Needed: the first gear of a micro servo's train, carried by the motor's shaft. Heights are from the motor's front face, in mm.

- Shaft: Ø0.8, ending at 2.7, with a knurl of Ø0.81 from 1.5 to its end. The gear must hold on it without glue.
- Mate: a hardened steel wheel with 31 teeth, module 0.15, 20°, shift −0.4. Its axis is 3.15 away and its teeth stand from 1.9 to 2.5, with up to 0.2 of upward float.
- Motor: 0.65 N mm stalled, 26,000 rpm free.
- The motor goes in with this gear already on it, through a Ø2.4 hole in the deck.
- The shop's hobs start at module 0.3.
- 100,000 a year.

At module 0.15, a centre distance of 3.15 makes 42 teeth in all, so this gear has 11. We can't hob them, but pinion wire comes drawn with the teeth on. It only has to be drilled, parted off and broached to size.

Brass is strong enough: 0.65 N mm at a radius of 0.825 is 0.8 N, or about 30 MPa at the root of a 0.6 face. It also gives a little as it is pressed over the knurl, which is 0.01 larger than the Ø0.8 bore.

A profile shift of +0.4 answers the wheel's −0.4 and keeps so few teeth from being undercut. It also thickens the wall between root and bore to 0.3. The tips come to Ø2.07 and pass the hole with 0.16 a side.

The gear is 1.2 long, as long as the knurl, and covers the wheel through all its float. A 0.2 chamfer starts it on the shaft.

The model, in FreeCAD:

```python
"""Motor pinion. Its lower end is at z = 0, which is 1.5 above the motor's front face."""

import FreeCAD as App
import Part
from FreeCAD import Vector
from math import acos, cos, pi, radians, sin, tan

LEAD_IN = 0.3
FINE_LEAD_IN = 0.2
PRESSURE_ANGLE, BACKLASH, SHIFT = 20, 0.01, 0.4
MOTOR_PINION = (0.15, 11, SHIFT)
MOTOR_PINION_L = 1.2


def tip_d(gear):
    module, teeth, shift = gear
    return module * (teeth + 2 + 2 * shift)


def root_d(gear):
    return tip_d(gear) - 4.5 * gear[0]


MOTOR_SHAFT_D = 0.8


def lead_in(d, way=1, size=LEAD_IN):
    """The cone that chamfers the mouth of a hole; way is 1 where the hole runs up from its mouth, -1 where down."""
    return Part.makeCone(d / 2 + size, d / 2 - size, 2 * size, Vector(0, 0, 0), Vector(0, 0, way))


def polar(radius, angle):
    return Vector(radius * cos(angle), radius * sin(angle), 0)


def gear_outline(gear):
    """Involute teeth with round roots; the first tooth points along x."""
    module, teeth, shift = gear
    alpha = radians(PRESSURE_ANGLE)
    pitch_r, tip_r = module * teeth / 2, tip_d(gear) / 2
    base_r, root_r = pitch_r * cos(alpha), root_d(gear) / 2
    foot_r = max(base_r, root_r + 0.25 * module)
    thickness = module * (pi / 2 + 2 * shift * tan(alpha)) - BACKLASH

    def half_angle(r):
        roll = acos(base_r / r)
        return thickness / (2 * pitch_r) + tan(alpha) - alpha - tan(roll) + roll

    radii, step = (foot_r, (foot_r + tip_r) / 2, tip_r), 2 * pi / teeth
    rising = [polar(r, -half_angle(r)) for r in radii]
    falling = [polar(r, half_angle(r)) for r in reversed(radii)]
    tooth = [
        Part.Arc(*rising).toShape(),
        Part.Arc(rising[-1], Vector(tip_r, 0, 0), falling[0]).toShape(),
        Part.Arc(*falling).toShape(),
        Part.Arc(falling[-1], polar(root_r, step / 2), polar(foot_r, step - half_angle(foot_r))).toShape(),
    ]
    edges = [edge.rotated(Vector(0, 0, 0), Vector(0, 0, 1), i * 360 / teeth) for i in range(teeth) for edge in tooth]
    return Part.Face(Part.Wire(edges))


pinion = gear_outline(MOTOR_PINION).extrude(Vector(0, 0, MOTOR_PINION_L))
pinion = pinion.cut(Part.makeCylinder(MOTOR_SHAFT_D / 2, MOTOR_PINION_L))
pinion = pinion.cut(lead_in(MOTOR_SHAFT_D, size=FINE_LEAD_IN))

result = pinion
Part.show(result)
```
